Owners must reach a robot vacuum's brush roller without tools. Design the removable frame under it. Millimetres: x left, y back, z up from the floor, origin under the robot's centre.

The roller is 38.6 across, x −70 to 77, axis at y 7, z 19.3, and touches the floor through the frame. Its right bearing cap lies at x −80 to −72 with its underside at z 12; the frame keeps it from dropping. The frame closes against a flange at z 12, inside a chassis opening x −82.4 to 92.4, y −18.9 to 44.9. The flange ends at x 78; beyond it the roller's gear case hangs into the frame, to x 90.3 and down to z 8 under the roller's axis.

For holding on, the flange has slots at x −51 and 57, 13.6 wide. Beside them ledges end at z 23, with inner faces at y −17.75 (front) and 40.05 (rear) at the flange; by the top these lean 0.1 away from the slots.

A 1 mm rubber scraper and its clamp bar fit under the frame behind the roller, with 2.2 mm screws at y 30.8, x −68.25, −20.75, 26.75 and 74.25. Carpet rubs along the underside. 100,000 a year.

The frame has to slide over carpet, hold the bearing cap and open by hand. I mould it in ABS as a shallow shell, 174 × 61 mm, with a 148 × 36 mm mouth for the roller.

Seen from the side it is a shoe. The front edge starts at z 10 and slopes to 6.4 over 26 mm, to ride up on carpet edges. Round the mouth a lip hangs 1.8 mm lower, down to z 4.6. With an upright front face at y −14, from z 9.4 to 7.6, it would still catch them, so its front is a ramp, from the shoe's underside at y −16 to the lip's edge at y −11, which is about 26.5 degrees.

Four upright latches, 13 mm wide, hook over the ledges by 0.55 mm. The barbs' undersides slope 40 degrees, so a firm pull frees them. Two tabs at the rear give the fingers a hold. Windows below the barbs let blades of the mould form them without slides, and the latch sides lean 3 degrees where the steel shuts.

A rib under the bearing cap holds it up. Four bosses take the scraper's screws, and a low wall behind the roller leads scraped dirt back into the tunnel.

The part in CadQuery (millimetres):

```python
"""Roller guard."""

from math import radians, tan
import cadquery as cq

WALL, THIN, DRAFT = 2.0, 1.5, 0.6
RAMP = tan(radians(40))  # the back of a barb that a hand pulls open
PILOT, BOSS = 1.8, 4.6  # for thread-forming screws of 2.2
SHUT = 3.0
BODY_R = 160.0
BELLY_Z = 10.0
FLOOR_Z = BELLY_Z + WALL
ROLLER_Y = 7.0
TUNNEL_R = 20.5
GUARD_X, GUARD_MOUTH = (-82.0, 92.0), (-70.5, 77.5, -11.0, 25.0)
GUARD_SHOE = [(-18.0, 10.0), (8.0, 6.4), (38.0, 6.4), (43.0, 10.0)]
GUARD_LIP, LATCH_X, LATCH_W = (-74.0, 81.0, -17.2, 36.5), (-51.0, 57.0), 13.0
LIP_RAMP = [(-18.0, 10.72), (-11.0, 7.23)]  # y, z; it lifts the lip over carpet edges, and leaves the shoe's underside at y -16
SCRAPER_SCREWS = [(3 + 47.5 * (k - 1.5), 30.8) for k in range(4)]


def block(x0, x1, y0, y1, z0, z1, draft=0.0, r=0.0):
    """A block with upright corners of radius r, at its size at z0; it narrows toward z1 by the draft."""
    outline = cq.Sketch().rect(abs(x1 - x0), abs(y1 - y0))
    if r:
        outline = outline.vertices().fillet(r)
    plane = cq.Plane(((x0 + x1) / 2, (y0 + y1) / 2, z0), (1, 0, 0), (0, 0, z1 - z0))
    return cq.Workplane(plane).placeSketch(outline).extrude(abs(z1 - z0), taper=draft)


def spun(profile, at):
    """A profile of (radius, z) revolved about the upright through at."""
    return cq.Workplane("XZ", origin=(*at, 0)).polyline(profile).close().revolve(360, (0, 0, 0), (0, 1, 0))


def post(at, tip, root):
    """A screw boss, at its size at the tip."""
    foot = BOSS / 2 + abs(tip - root) * tan(radians(DRAFT))
    return spun([(0, root), (foot, root), (BOSS / 2, tip), (0, tip)], at)


def pilot(at, tip, end, lead=0.3):
    """The cored hole of a boss, with a lead-in chamfer at the tip."""
    r = PILOT / 2
    return spun([(0, tip), (r + lead, tip), (r, tip + lead), (r - (end - tip) * tan(radians(DRAFT)), end), (0, end)], at)


def front_view(points, x0, x1):
    """A polygon of (y, z), from x0 to x1."""
    return cq.Workplane("YZ", origin=(x0, 0, 0)).polyline(points).close().extrude(x1 - x0)


CAP_X = (-80.0, -72.0)


def latch_y():
    """Inner face and facing of the guard's front and rear latches."""
    return ((GUARD_SHOE[0][0] + 1.7, -1), (GUARD_SHOE[-1][0] - 4.4, 1))


def shoe(rise, x0, x1, front=()):
    """The guard's side view, from a skin rise above its underside; front: points (y, z) at which it starts instead."""
    (ya, za), (yb, zb), (yc, zc), (yd, zd) = GUARD_SHOE
    start = front or [(ya - 1, za + rise + 0.14)]
    return front_view(
        [
            *start,
            (yb, zb + rise),
            (yc - rise / 3, zc + rise),
            (yd + 1, zd + rise * 1.25 + 0.7),
            (yd + 1, 30),
            (ya - 1, 30),
        ],
        x0,
        x1,
    )


def guard_block(grow=0.0):
    """The guard's outline, grown all round, from the floor down."""
    return block(
        GUARD_X[0] - grow, GUARD_X[1] + grow,
        GUARD_SHOE[0][0] - grow, GUARD_SHOE[-1][0] + grow,
        FLOOR_Z, 0, DRAFT, 2 + grow,
    )


CLAMP_Y = (25.0, 36.5)
LATCH_TOP, BARB = FLOOR_Z + 11, 0.8


def latch_flanks(x):
    """The room between the leaning sides of the two latches at x."""
    return block(x - LATCH_W / 2, x + LATCH_W / 2, -BODY_R, BODY_R, GUARD_SHOE[1][1], LATCH_TOP + 4, SHUT)


def latch_windows():
    """The room under the barbs' ramps, and the slots in the rim that free the latches."""
    side = [(1.1, 0), (1.3, LATCH_TOP - 0.25 * RAMP), (2.4, LATCH_TOP + 0.85 * RAMP), (6, LATCH_TOP + 0.85 * RAMP), (7.3, 0)]
    windows = []
    for x in LATCH_X:
        for y, way in latch_y():
            under = front_view([(y + way * u, z) for u, z in side], -BODY_R, BODY_R)
            windows.append(under.intersect(latch_flanks(x)))
            windows.append(
                block(x - LATCH_W / 2 - 1.1, x + LATCH_W / 2 + 1.1, y + way * 1.2, y + way * 7.4, GUARD_SHOE[1][1], FLOOR_Z, SHUT)
            )
    return windows


def make_roller_guard():
    x0, x1 = GUARD_X
    rail = GUARD_SHOE[1][1]
    guard = shoe(0, x0 - 1, x1 + 1).intersect(guard_block())
    guard = guard.union(shoe(-1.8, x0, x1, LIP_RAMP).intersect(block(*GUARD_LIP, FLOOR_Z, 0, DRAFT, 1)))
    guard = (
        guard.cut(shoe(1.2, x0, x1).intersect(guard_block(-THIN)))
        .cut(block(*GUARD_MOUTH, 0, FLOOR_Z, DRAFT, 0.8))
        .cut(block(GUARD_MOUTH[0] - 1.7, GUARD_MOUTH[1] + 1.7, CLAMP_Y[0] - 1, CLAMP_Y[1] + 1, 0, rail))
    )

    for p in SCRAPER_SCREWS:
        guard = guard.union(post(p, FLOOR_Z, rail + 1))
    guard = guard.union(block(x0 + 1, CAP_X[1] - 0.5, ROLLER_Y - 0.8, ROLLER_Y + 0.8, rail + 1, FLOOR_Z, DRAFT))
    # leads the dirt from the scraper into the tunnel
    guard = guard.union(
        block(GUARD_MOUTH[0], GUARD_MOUTH[1], ROLLER_Y + TUNNEL_R, ROLLER_Y + TUNNEL_R + THIN, rail + 1, FLOOR_Z, DRAFT)
    )

    for (y, way), root in zip(latch_y(), (BELLY_Z + 0.4, rail + 1.2)):
        hook = [(-0.15, root), (1.3 + BARB, root + 0.9), (1.3 + BARB, LATCH_TOP + 1), (1.0, LATCH_TOP + 3.2), (0.1, LATCH_TOP + 3.2)]
        for x in LATCH_X:
            guard = guard.union(front_view([(y + way * u, z) for u, z in hook], x0, x1).intersect(latch_flanks(x)))

    # the tabs by which the rear latches are opened
    thumb = [(CLAMP_Y[1] + u, rail + v) for u, v in ((1.0, 0.6), (1.2, -1.6), (2.9, -1.6), (3.1, 1.6), (2.2, 1.6))]
    for x in LATCH_X:
        guard = guard.union(front_view(thumb, x - LATCH_W / 2, x + LATCH_W / 2).edges("|X").fillet(0.3))

    for tool in latch_windows() + [pilot(p, rail, FLOOR_Z) for p in SCRAPER_SCREWS]:
        guard = guard.cut(tool)
    return guard


result = make_roller_guard()
```
